- Fills the gap between the two half-shells of a robot arm's link at the elbow, so that pin and bearings are hidden from pupils' fingers.
- Datum: middle of the pin's length.
- Pin: 3.99 mm, passes right through.
- One ball bearing on each side: inner rings 4 mm in bore and about 5.3 across, their near faces 16.4 apart. Only these rings may be touched; they stand still with the barrel while the shells swing.
- Each shell has a round boss about the pin, 12.7 across at most, from 8.6 outward, and a flat inner wall at 14.
- The shells' ends have a radius of 11.4; the barrel must stay inside that.
- No load but light thrust along the pin. Quantity: 1,500 a year.

A solid plug would be thick, sink in the mould and foul the shells' bosses. So this is a spool in ABS: an outer tube to be seen, an inner tube on the pin, and a 2 mm disc joining them at the middle.

The outer tube is 19 mm across and 24.8 long. It covers the gap, yet ends 1.6 mm before each shell's wall. Inside it is at least 15.4 mm wide, so the 12.7 mm bosses turn freely within its ends.

The inner tube is 16.3 mm long and leaves 0.1 mm between the bearing rings. Its ends step down to 5.2 mm, so they touch only the inner rings and never the shields. The bore is 4.06 mm at the middle and slides over the pin.

Both tubes taper outward from the disc, so the two mould halves pull apart along the pin. Small radii join them to the disc.

The part in FreeCAD (millimetres):

```python
"""Elbow barrel."""

import FreeCAD as App
import Part
from FreeCAD import Vector


def outline(*points):
    """The face inside a polygon of (x, z) or (x, z, corner radius), on the XZ plane."""
    points = [(*p, 0)[:3] for p in points]
    arcs = []
    for a, (x, z, r), b in zip(points[-1:] + points, points, points[1:] + points[:1]):
        corner = Vector(x, 0, z)
        if not r:
            arcs.append([corner])
            continue
        u = Vector(a[0] - x, 0, a[1] - z).normalize()
        v = Vector(b[0] - x, 0, b[1] - z).normalize()
        to_centre = (u + v) * (r / u.cross(v).Length)
        reach = to_centre.dot(u)
        middle = corner + to_centre * (1 - r / to_centre.Length)
        arcs.append([corner + u * reach, middle, corner + v * reach])
    edges = []
    for arc, following in zip(arcs, arcs[1:] + arcs[:1]):
        if len(arc) > 1:
            edges.append(Part.Arc(*arc).toShape())
        edges.append(Part.LineSegment(arc[-1], following[0]).toShape())
    return Part.Face(Part.Wire(edges))


def spun(*profile):
    """A profile of (radius, height) or (radius, height, corner radius), revolved."""
    return outline(*profile).revolve(Vector(0, 0, 0), Vector(0, 0, 1), 360)


PIVOT_BEARING = (4, 8, 3)
PIVOT_FLANGE = (9.2, 0.6)
PROUD = 0.4
SEAT_DEPTH = PIVOT_BEARING[2] - PIVOT_FLANGE[1]
COLLAR = 5.2
SHELL_SEATS = (16.4, 11)  # where the flanges of the fore link's bearings stop, at wrist and elbow

hub = SHELL_SEATS[1] - SEAT_DEPTH - PROUD - 0.05
half = [(2.16, hub), (COLLAR / 2, hub), (COLLAR / 2, hub - 0.6), (3.4, hub - 0.6), (3.6, 1, 0.8), (7.7, 1, 0.8), (7.9, 12.4), (9.3, 12.4)]
barrel = spun((2.03, 0), *half, (9.5, 0), *[(r, -z, *cove) for r, z, *cove in reversed(half)])

result = barrel
Part.show(result)
```
